This is the tray of a board-game organiser. It holds loose bins, and one lid clips over it or, turned over, under it. Datum: centre of the underside, z up.

- Bins: a block 301 x 200.8 mm at the rims, 25.85 mm high, with 1 kg of contents. Rims 0.15 mm below the shut lid.
- Lid panel: lands at z = 29 shut, z = 0 parked.
- Lid flaps, on the short and long sides in turn: inner faces at least 153.4 and 103.4 mm from the centre; ends 91.2 and 141.2 mm from mid-side. Mid-side, they are hollowed 1 mm deep over 44 mm, running out at 76 mm.
- Flap windows: 21 x 4 mm, at z = 14.5; at 0 and ±115 mm on long sides, ±64 mm on short ones. They carry 13.6 N together and release by hand.
- Outline: 312 x 212 mm, corners filled.
- Stacking: nests in a ridge 295.6 x 195.6 mm inside, 1 mm high.
- A hand leans on a corner: 100 N.
- 30,000 a year.

The lid must latch from above and below, so one row of ten beads sits at z = 14.5, halfway up. Each is 19 mm long, stands 0.8 mm into its window, and has 40° flanks both ways, meant to hold the load yet let go by hand.

The piece is injection moulded in impact-copolymer PP. Fingers of the core reach down to the beads' crests, so no slides are needed; the wall above each bead is cut back for them.

The floor's top is at z = 3, which puts the rims 0.15 mm under the lid. The full 3 mm resists sag. Its lowest millimetre is a 294 x 194 mm plinth, with 0.8 mm of play in the ridge.

Walls are 1.5 mm. Hollow posts with 2.3 mm walls fill the corners, guide the flaps' ends and carry the shut lid. A step round their tops lets a thumb under it. At mid-side the wall swells into the flap's hollow, but only from z = 7, which leaves room for a fingertip below.

The model, in CadQuery:

```python
"""Base."""

import cadquery as cq
from math import radians, tan

LENGTH, WIDTH, CORNER_RADIUS = 312, 212, 6
DRAFT = 0.5                             # base and lid
SHUT_OFF = 3                            # where a mould's steel shuts on steel
FLOOR_TOP = 3                           # of the base's floor, and of the lid's panel
PLINTH_HEIGHT = 1                       # the base's plinth nests in the lid's ridge when boxes are stacked
PLINTH_LENGTH, PLINTH_WIDTH = 294, 194
ROOT_FILLET = 0.5                       # where plinth, ridge and flaps meet a floor
DIMPLE_D, DIMPLE_SLOPE = 6, 20          # each gate's stub lies in a dimple, clear of the table
BASE_DIMPLE = 0.8
INSIDE_LENGTH, INSIDE_WIDTH, INSIDE_DEPTH = 302, 202, 26
BASE_HEIGHT = FLOOR_TOP + INSIDE_DEPTH
WALL = 1.5
POST, POST_WALL, POST_END_DRAFT, POCKET_RADIUS, FOOT_CHAMFER = 14, 2.3, 3, 1.2, 1.5
STEP_WIDTH, STEP_HEIGHT, STEP_ROUND = 1, 2, 0.4             # round each post's top: it lets a thumb under the shut lid's corner
WALL_TOP = BASE_HEIGHT - STEP_HEIGHT
FLOOR_FILLET = 1
SWELL_FOOT, SWELL_RAMP = 7, 15          # the wall fills each scallop only above this, and leaves a finger room behind the shut flap
CATCH_HEIGHT = BASE_HEIGHT / 2
LONG_CATCHES, SHORT_CATCHES = (-115, 0, 115), (-64, 64)
SLOT_HEIGHT = 4
BEAD_LENGTH = 19
ENGAGEMENT, CATCH_PLAY = 0.8, 0.05      # how far a bead stands into its slot, and its play up and down
BEAD_RAMP = 40                          # both flanks, from the upright: they carry the filled tray, and let go with a hand's pull
CHANNEL_LENGTH, CHANNEL_DRAFT = 24, 2   # the core reaches each bead down a channel
LID_PLAY = 0.7
SCALLOP_LENGTH, SCALLOP_FLAT = 76, 44   # at the middle of each flap, for the fingertips
SCALLOP_BLEND, SCALLOP_RUN_OUT = 60, 4
SCALLOP_DEPTH = 1


def lean(height, angle=DRAFT):
    """How far a drafted face moves sideways over a height."""
    return height * tan(radians(angle))


def side(angle, across, along, catches):
    """One side's frame (origin on the inside of the base's wall, x outward), its length between the posts, and its catches."""
    frame = cq.Location((0, 0, 0), (0, 0, 1), angle) * cq.Location((across / 2, 0, 0))
    return frame, along - 2 * POST, [frame * cq.Location((SCALLOP_DEPTH if y == 0 else 0, y, 0)) for y in catches]


SIDES = {
    "right": side(0, INSIDE_LENGTH, WIDTH, SHORT_CATCHES),
    "back": side(90, INSIDE_WIDTH, LENGTH, LONG_CATCHES),
    "left": side(180, INSIDE_LENGTH, WIDTH, SHORT_CATCHES),
    "front": side(270, INSIDE_WIDTH, LENGTH, LONG_CATCHES),
}
CATCHES = [catch for _, _, catches in SIDES.values() for catch in catches]
WALL_OUT = WALL + lean(INSIDE_DEPTH)    # outside of the wall at the height of the posts
FLAP_IN = WALL_OUT + LID_PLAY           # inside of a flap at its root
FLAP_OUT = (LENGTH - INSIDE_LENGTH) / 2                     # its outside where it is widest, flush with the posts
SLOT_MOUTH = FLAP_IN + lean(CATCH_HEIGHT)
BEAD_ROOT = WALL + lean(CATCH_HEIGHT - FLOOR_TOP)


def rounded(length, width, radius):
    """A rectangle with round corners."""
    return cq.Sketch().rect(length, width).vertices().fillet(radius)


def dimple(z, depth):
    """The hollow round a gate, in an underside at that height."""
    return cq.Solid.makeCone(DIMPLE_D / 2 + lean(depth, 90 - DIMPLE_SLOPE), DIMPLE_D / 2, depth, cq.Vector(0, 0, z))


def swell():
    """The wall's thicker middle, which fills a flap's scallop."""
    face = WALL_OUT - lean(STEP_HEIGHT)
    height = WALL_TOP - SWELL_FOOT
    end = SCALLOP_LENGTH / 2 + SCALLOP_RUN_OUT
    outline = cq.Wire.makePolygon(
        [
            cq.Vector(x, y, 0)
            for x, y in [
                (face + SCALLOP_DEPTH, -SCALLOP_FLAT / 2),
                (face + SCALLOP_DEPTH, SCALLOP_FLAT / 2),
                (face, SCALLOP_LENGTH / 2),
                (face, end),
                (face - SCALLOP_DEPTH, end),
                (face - SCALLOP_DEPTH, -end),
                (face, -end),
                (face, -SCALLOP_LENGTH / 2),
            ]
        ],
        close=True,
    )
    bends = cq.selectors.BoxSelector((face - 2 * SCALLOP_DEPTH, 1 - end, -1), (face + 2 * SCALLOP_DEPTH, end - 1, 1))
    plan = cq.Sketch().face(outline).vertices(bends).fillet(SCALLOP_BLEND)
    # The draft is a chamfer as tall as the lens
    lens = (
        cq.Workplane(origin=(0, 0, SWELL_FOOT))
        .placeSketch(plan)
        .extrude(height + 1, clean=False)
        .faces("<Z").edges(">X")
        .chamfer(height, lean(height))
    )
    ramp = (
        cq.Workplane("XZ")
        .polyline([(0, SWELL_FOOT), (WALL, SWELL_FOOT), (WALL + lean(height, SWELL_RAMP), WALL_TOP), (0, WALL_TOP)])
        .close()
        .extrude(SCALLOP_LENGTH, both=True)
    )
    return lens.intersect(ramp).val()


def bead():
    """One catch on the base's wall, ramped both ways."""
    crest = SLOT_MOUTH + ENGAGEMENT
    half = SLOT_HEIGHT / 2 - CATCH_PLAY + lean(SLOT_MOUTH - BEAD_ROOT, 90 - BEAD_RAMP)
    tip = half - lean(crest - BEAD_ROOT, 90 - BEAD_RAMP)
    root = half + lean(BEAD_ROOT - WALL / 2, 90 - BEAD_RAMP)
    return (
        cq.Workplane("XZ", origin=(0, 0, CATCH_HEIGHT))
        .polyline([(WALL / 2, -root), (crest, -tip), (crest, tip), (WALL / 2, root)])
        .close()
        .extrude(BEAD_LENGTH / 2, both=True)
        .val()
    )


def channel():
    """The room that a finger of the core takes over a bead."""
    height = BASE_HEIGHT - CATCH_HEIGHT
    foot = CHANNEL_LENGTH / 2
    top = foot + lean(height, SHUT_OFF)
    ends = (
        cq.Workplane("YZ")
        .polyline([(-foot, CATCH_HEIGHT), (foot, CATCH_HEIGHT), (top, BASE_HEIGHT), (-top, BASE_HEIGHT)])
        .close()
        .extrude(2 * FLAP_OUT)
    )
    return (
        cq.Workplane("XZ")
        .polyline([
            (BEAD_ROOT, CATCH_HEIGHT),
            (BEAD_ROOT + FLAP_OUT, CATCH_HEIGHT),
            (BEAD_ROOT + FLAP_OUT, BASE_HEIGHT),
            (BEAD_ROOT - lean(height, CHANNEL_DRAFT), BASE_HEIGHT),
        ])
        .close()
        .extrude(CHANNEL_LENGTH, both=True)
        .intersect(ends)
        .val()
    )


# Tray with four hollow posts
posts = (
    cq.Workplane(origin=((LENGTH - POST) / 2, (WIDTH - POST) / 2, BASE_HEIGHT))
    .placeSketch(cq.Sketch().rect(POST, POST).vertices(">X and >Y").fillet(CORNER_RADIUS))
    .extrude(PLINTH_HEIGHT - BASE_HEIGHT, taper=DRAFT)
    .mirror("YZ", union=True)
    .mirror("XZ", union=True)
)
base = (
    cq.Workplane(origin=(0, 0, BASE_HEIGHT))
    .rect(INSIDE_LENGTH + 2 * WALL_OUT, INSIDE_WIDTH + 2 * WALL_OUT)
    .extrude(PLINTH_HEIGHT - BASE_HEIGHT, taper=DRAFT)
    .union(posts)
    .faces("<Z").edges()
    .chamfer(FOOT_CHAMFER)
)
outer_corners = ">XY or <XY or >(1,-1,0) or <(1,-1,0)"
pocket = (
    cq.Sketch()
    .rect(INSIDE_LENGTH + 2 * lean(INSIDE_DEPTH), INSIDE_WIDTH + 2 * lean(INSIDE_DEPTH))
    .rarray(LENGTH - POST, WIDTH - POST, 2, 2)
    .rect(POST - 2 * POST_WALL, POST - 2 * POST_WALL)
    .reset()
    .clean()
    .vertices(f"not ({outer_corners})")
    .fillet(POCKET_RADIUS)
    .reset()
    .vertices(outer_corners)
    .fillet(CORNER_RADIUS - POST_WALL)
    .reset()
)
# The pocket's draft is a chamfer as tall as the inside
inside = (
    cq.Workplane(origin=(0, 0, FLOOR_TOP))
    .placeSketch(pocket)
    .extrude(INSIDE_DEPTH + 1, clean=False)
    .faces("<Z").edges()
    .chamfer(INSIDE_DEPTH, lean(INSIDE_DEPTH))
)
base = (
    base.cut(inside)
    .faces(cq.selectors.NearestToPointSelector((0, 0, FLOOR_TOP))).edges()
    .fillet(FLOOR_FILLET)
)

# A step round the top of each post, and level walls between them
post_tops = (
    cq.Workplane(origin=(0, 0, WALL_TOP))
    .placeSketch(rounded(LENGTH - 2 * STEP_WIDTH, WIDTH - 2 * STEP_WIDTH, CORNER_RADIUS - STEP_WIDTH))
    .extrude(STEP_HEIGHT)
)
step = (
    cq.Workplane(origin=(0, 0, WALL_TOP))
    .rect(LENGTH + 2 * STEP_WIDTH, WIDTH + 2 * STEP_WIDTH)
    .extrude(STEP_HEIGHT)
    .cut(post_tops)
)
base = base.cut(step)
for frame, span, _ in SIDES.values():
    foot = span / 2 + lean(STEP_HEIGHT)
    top = foot + lean(STEP_HEIGHT, POST_END_DRAFT)
    gap = (
        cq.Workplane("YZ")
        .polyline([(-foot, WALL_TOP), (foot, WALL_TOP), (top, BASE_HEIGHT), (-top, BASE_HEIGHT)])
        .close()
        .extrude(POST / 2, both=True)
    )
    base = base.cut(gap.val().moved(frame)).union(swell().moved(frame))
base = (
    base.faces(">Z").edges("%CIRCLE")
    .edges(cq.selectors.RadiusNthSelector(-1))
    .fillet(STEP_ROUND)
)

# Catches
for catch in CATCHES:
    base = base.cut(channel().moved(catch)).union(bead().moved(catch))

# Plinth
base = base.union(
    cq.Workplane().placeSketch(rounded(PLINTH_LENGTH, PLINTH_WIDTH, CORNER_RADIUS)).extrude(PLINTH_HEIGHT)
)
underside = base.faces(cq.selectors.NearestToPointSelector((0, 0, PLINTH_HEIGHT))).val()
base = base.newObject(underside.innerWires()).edges().fillet(ROOT_FILLET)
base = base.cut(dimple(0, BASE_DIMPLE))

result = base
```
